In a thermostatic valve, a wax element's 3 mm pin, with a 2 mm flat at its end, has to move a piston through a preloaded spring, and this part carries the push between them. Take as datum the rear end of the hollow screw that closes the piston's hub. The screw's bore is 5.2 mm, countersunk 0.6 mm at the datum, and it holds the part against the spring. The pin ends 2 mm ahead of the datum and must stay centred. Behind, the hub's bore is 11 mm and 30.5 mm deep. The spring, 10.6 mm outside and 7.2 mm inside, presses forward from 1.5 mm behind the datum with 82 N, rising to 129 N when the part is driven 4.8 mm back. It works in water up to 82 °C; 4,000 a year.

A small round part that slides in hot water and takes a hard pin suits 303 stainless, turned from bar.

The rod is 5 mm, with 0.2 mm of play in the screw. A collar 10.6 mm across and 1.5 mm thick rests on the screw's end and covers the whole spring. It clears the hub by 0.2 mm a side, so it also keeps the rod central. A 7.5 mm tail reaches into the spring.

The 5 mm nose has a 3.1 mm socket, 3 mm deep, with its mouth opened to 4.5 mm to catch the pin. At 129 N the pin's flat end presses with 129 / 3.14 = 41 MPa, which is light for this steel.

Beyond 4.4 mm of travel the nose leaves the straight part of the screw's bore. Its return then relies on the collar's guidance and the screw's countersink.

The part in FreeCAD (millimetres):

```python
"""Push rod. Forward is +Z; the datum, the rear end of the hollow screw, is at Z = 21."""

import FreeCAD as App
import Part
from FreeCAD import Vector

ROD_D, ROD, COLLAR_D, COLLAR, PIN_D, PIN, PIN_MOUTH = 5, (12, 26), 10.6, (19.5, 21), 3, (23, 45), 4.5


def rod(d, z0, z1):
    """A round from z0 up to z1."""
    return Part.makeCylinder(d / 2, z1 - z0, Vector(0, 0, z0))


push_rod = rod(ROD_D, *ROD)
rear_edges = [e for e in push_rod.Edges if abs(e.CenterOfMass.z - ROD[0]) < 1e-4]
push_rod = push_rod.makeChamfer(0.5, rear_edges)
push_rod = push_rod.fuse(rod(COLLAR_D, *COLLAR))

push_rod = push_rod.cut(rod(PIN_D + 0.1, PIN[0], ROD[1]))
mouth = (PIN_MOUTH - PIN_D - 0.1) / 2
push_rod = push_rod.cut(
    Part.makeCone((PIN_D + 0.1) / 2, PIN_MOUTH / 2, mouth, Vector(0, 0, ROD[1] - mouth))
)

result = push_rod
Part.show(result)
```
